Background: a toy robot's helmet has a see-through visor that a child flips up and down and that stays where it is left. Datum: the ear axis, where it crosses the head's middle.

Requirements:
- On each side an ear cap, its underside 25 mm from the middle, carries a 3 mm peg on the axis and a second 3 mm peg 5.8 mm in front of it.
- An O-ring, 3 x 1.5 mm, sits on each axis peg and must give the friction.
- The head is 21.6 mm wide to each side at the ears; brow and crest stay within 29 mm of the axis.
- Travel 50°, stopped by the second pegs. Lowered, it shades the eyes at axis height; raised, it clears the face window, which ends 7 mm above the axis.
- A child may lift the whole robot by it: 8.3 N.
- 100,000 a year.

Clear, tough and thin points to polycarbonate, injection moulded with a 1.5 mm wall. The shell curves round the axis at about 35 mm, at least 4 mm off the brow in front and about 1 mm off its ends at the sides.

Each side ends in a disc of 21.4 mm that fills the space from 22 mm out to the ear cap. Its bore is 3.3 mm. A gland 5.4 mm wide and 1.9 mm deep leaves the O-ring 1.2 mm for its 1.5 mm cord, and that squeeze holds the visor. Lifted by the lip, each stop takes up to 8.3 N x 36 / (2 x 5.8) = 26 N. The lift partly offsets this, so each bore takes up to 23 N, on 3 x 0.95 mm 8 MPa.

An arc in the disc, 3.3 mm wide, runs over the second peg and stops it at both ends, so no stop shows outside. Lowered, the front lip lies nearly 6 mm below the axis; raised, 23 mm above it. The discs and their holes face sideways, so the mould needs two slides.

CAD program (CadQuery, mm):

```python
"""Visor. It turns on the ear caps' pegs, stiffened by an O-ring in each disc; a second peg runs in the arc and stops it.

u (X) points to the robot's left, v (Y) up and w (Z) forward, along the mould's pull. The origin lies 12 behind the ear axis, in the head's middle.
The visor is drawn 30 degrees above its lowered place.
"""

import math
import cadquery as cq

LEFT, RIGHT = 1, -1
DRAFT = 1.0
PLAY = 0.3  # on the diameter of a running fit
PEG_D = 3.0


def tan(degrees):
    return math.tan(math.radians(degrees))


def polar(radius, degrees):
    return radius * math.cos(math.radians(degrees)), radius * math.sin(math.radians(degrees))


def eased(rows, count):
    """Rows at even steps, on curves that pass through the given ones and never overshoot them."""
    pairs = list(zip(rows, rows[1:]))
    steps = [math.hypot(b[0] - a[0], max(abs(q - p) for p, q in zip(a[1:], b[1:]))) for a, b in pairs]
    rates = [[(q - p) / step for p, q in zip(a, b)] for (a, b), step in zip(pairs, steps)]
    slopes = [rates[0], *([2 * p * q / (p + q) if p * q > 0 else 0 for p, q in zip(a, b)] for a, b in zip(rates, rates[1:])), rates[-1]]
    run, out = [sum(steps[:k]) for k in range(len(steps) + 1)], []
    for i in range(count):
        s = run[-1] * i / (count - 1)
        k = min(sum(r <= s for r in run), len(steps)) - 1
        t, h = (s - run[k]) / steps[k], steps[k]
        out.append([(1 + 2 * t) * (1 - t) ** 2 * a + t * (1 - t) ** 2 * h * p + t * t * (3 - 2 * t) * b + t * t * (t - 1) * h * q
                    for a, b, p, q in zip(rows[k], rows[k + 1], slopes[k], slopes[k + 1])])
    return out


def grown(rows, grow, count):
    """Even rows (v, half width, height) of the surface that lies grow outside the given one."""
    fine = eased(rows, 300)
    along, low, high = [r[0] for r in fine], rows[0][0], rows[-1][0]

    def row_at(v):
        k = min(max(sum(a <= v for a in along), 1), len(fine) - 1)
        t = (v - along[k - 1]) / (along[k] - along[k - 1])
        return [a + t * (b - a) for a, b in zip(fine[k - 1], fine[k])]

    out, pick = [], max if grow > 0 else min
    for v, *_ in eased(rows, count):
        v += grow * (2 * (v - low) / (high - low) - 1)
        near = [(row_at(v + grow * s), grow * c) for c, s in (polar(1, a) for a in range(-90, 91, 3)) if low - 1e-6 <= v + grow * s <= high + 1e-6]
        out.append((v, pick(r[1] + by for r, by in near), pick(r[2] + by for r, by in near)))
    return out


def section(row, fullness, past, tilt):
    """Half the outline at one row, from seam to seam; it leans in for draft and starts a little past the seam."""
    v, half, high = row

    def point(s, t):
        w = t * (high + past) - past
        return cq.Vector(s * (half - abs(w) * tan(DRAFT)), v + w * tilt, w)

    k = fullness
    a, b, c, d, e, f = [point(s, t) for s, t in ((-1, 0), (-1, k), (-k, 1), (k, 1), (1, k), (1, 0))]
    curve = cq.Edge.makeSpline(
        [a, (c + d) * 0.5, f],
        tangents=[(b - a) * 6, (d - c) * 3, (f - e) * 6],
        parameters=[0, 0.5, 1],
        scale=False,
    )
    return cq.Wire.assembleEdges([curve, cq.Edge.makeLine(f, a)])


def form(shape, grow=0.0):
    """The front half of a sculpted body, grown or shrunk all round.

    shape: (fullness, rows). A row is (v, half width, height); a fullness of 0.55 is elliptic.
    """
    fullness, rows = shape
    rows = grown(rows, grow, 4 * len(rows) + 4)
    low, high = rows[0][0], rows[-1][0]
    return cq.Solid.makeLoft([section(r, fullness, 1 - grow / 4, tan(DRAFT) * (low + high - 2 * r[0]) / (high - low)) for r in rows])


EAR_R, EAR_STOP_D, EAR_STOP_R = 10.7, 3, 5.8
VISOR_BACK, VISOR_T = 12, 1.5  # its mould's parting lies behind the ear
VISOR = (0.7, [(-12, 24.4, 45), (0, 24.8, 47), (12, 24.4, 45.5), (22, 22, 40.5), (29, 18.8, 34), (34, 15.3, 27), (38, 11.5, 19)])
VISOR_LIP = [(60, 17), (VISOR_BACK + 32, 12.3), (VISOR_BACK + 25, 6.3), (VISOR_BACK + 5, 6)]
VISOR_DISC = (22, 25)
EAR_GLAND, EAR_GAP = 1.9, 1.2  # depth and width of the O-ring's gland
VISOR_RANGE = (-30, 20)  # lowered, raised


def visor_cuts():
    """What is open behind and below the visor."""
    back = VISOR_BACK
    outline = [(-5, 60), (-5, -20), (60, -20), *VISOR_LIP, (back, 0), (back - 8.5, 5.5), (back + 23.2, 60)]
    return cq.Workplane("ZY").polyline(outline).close().extrude(30, both=True)


def visor_cheek(hand):
    """All that lies outside the inner face of an ear disc."""
    outline = [(hand * (VISOR_DISC[0] + 0.3), 0), (hand * VISOR_DISC[0], 2 * VISOR_BACK), (hand * 60, 2 * VISOR_BACK), (hand * 60, 0)]
    return cq.Workplane("XZ").polyline(outline).close().extrude(EAR_R + 1.5, both=True)


bore, gland, face = (PEG_D + PLAY) / 2, PEG_D / 2 + EAR_GAP, VISOR_DISC[1]
profile = [(bore, 21.5), (EAR_R, 21.5), (EAR_R - 0.1, face - 0.5), (EAR_R - 0.7, face), (gland + 0.3, face), (gland, face - 0.3), (gland, face - EAR_GLAND), (bore, face - EAR_GLAND)]
centre = (0, 0, VISOR_BACK)

visor = cq.Workplane(obj=form(VISOR)).cut(cq.Workplane(obj=form(VISOR, -VISOR_T))).cut(visor_cuts())
for hand in (LEFT, RIGHT):
    side = cq.Workplane("YZ", origin=(hand * 21, 0, VISOR_BACK))
    opening = side.circle(EAR_R - 1).extrude(hand * 9)
    disc = (
        cq.Workplane("XZ", origin=centre)
        .polyline([(hand * w, r) for r, w in profile])
        .close()
        .revolve(360, (0, 0, 0), (1, 0, 0))
        .intersect(visor_cheek(hand))
    )
    ends = (
        side.pushPoints([polar(EAR_STOP_R, 90 + angle) for angle in VISOR_RANGE])
        .circle((EAR_STOP_D + 0.04) / 2)
        .extrude(hand * 9)
    )
    arc = (
        cq.Workplane("XZ", origin=centre)
        .polyline([(hand * u, EAR_STOP_R + s * (EAR_STOP_D / 2 + 0.15)) for u, s in ((21, -1), (30, -1), (30, 1), (21, 1))])
        .close()
        .revolve(VISOR_RANGE[1] - VISOR_RANGE[0], (0, 0, 0), (1, 0, 0))
        .rotate(centre, (1, 0, VISOR_BACK), VISOR_RANGE[0])
    )
    visor = visor.cut(opening).union(disc).cut(ends).cut(arc)

result = visor
```
